- Two of these parts, face to face, join a gait trainer's horizontal boom to the end of its mast. The joint must come apart for transport.
- Each sits on the end of a steel tube, 76 mm outside and 4 mm wall; datum is the tube's axis.
- A 4 mm wire rope runs through the joint within 5 mm of the axis, and must never touch.
- A pulley fork of flat strip hangs under the boom's part; its top lies 61 mm below the axis and needs a level seat.
- Load: 2,000 N hangs 619 mm out from the joint, so 1.24 kN m, with tension at the top.
- Dry indoor air, painted surroundings.
- Needed: 6 a year.

Since the joint must part, each tube gets a welded plate and four M10 bolts hold the two together. The plate is 12 mm S235, cut by laser and drilled, and both sides use the same piece.

The bolts stand 37 mm out in both directions, 52 mm from the axis. Their 16 mm heads then clear the tube by 6 mm, which leaves room for the weld, and the 128 mm disc keeps 6 mm of metal outside each hole. Pivoting about the lower edge, the two upper bolts share the 1.24 kN m with about 6 kN each, or 100 MPa in an M10.

The bore is 60 mm. It leaves the rope more than 20 mm all round, and covers the tube's end fully, as the tube is 68 mm inside.

The disc is cut flat 61 mm below the axis, where the fork is welded on.

CAD program (CadQuery, mm):

```python
"""Boom flange."""

import cadquery as cq

CLEAR = {3: 3.4, 4: 4.5, 5: 5.5, 6: 6.6, 8: 9, 10: 11, 12: 13.5, 16: 17.5}
ROPE_WAY_D = 60
FLANGE_D = 128
FLANGE_T = 12
FLANGE_FLAT = 61
FLANGE_BOLT = 37
SIDES = (1, -1)


def corners(a, b):
    """Four places, a and b to each side."""
    return [(i * a, j * b) for i in SIDES for j in SIDES]


def make_boom_flange():
    flange = (
        cq.Workplane("XZ")
        .circle(FLANGE_D / 2)
        .circle(ROPE_WAY_D / 2)
        .extrude(FLANGE_T / 2, both=True)
    )
    below_flat = (
        cq.Workplane("XY")
        .box(FLANGE_D, FLANGE_T, FLANGE_D - FLANGE_FLAT, centered=(True, True, False))
        .translate((0, 0, -FLANGE_D))
    )
    bolt_holes = (
        cq.Workplane("XZ")
        .pushPoints(corners(FLANGE_BOLT, FLANGE_BOLT))
        .circle(CLEAR[10] / 2)
        .extrude(FLANGE_T / 2, both=True)
    )
    return flange.cut(below_flat).cut(bolt_holes)


result = make_boom_flange()
```
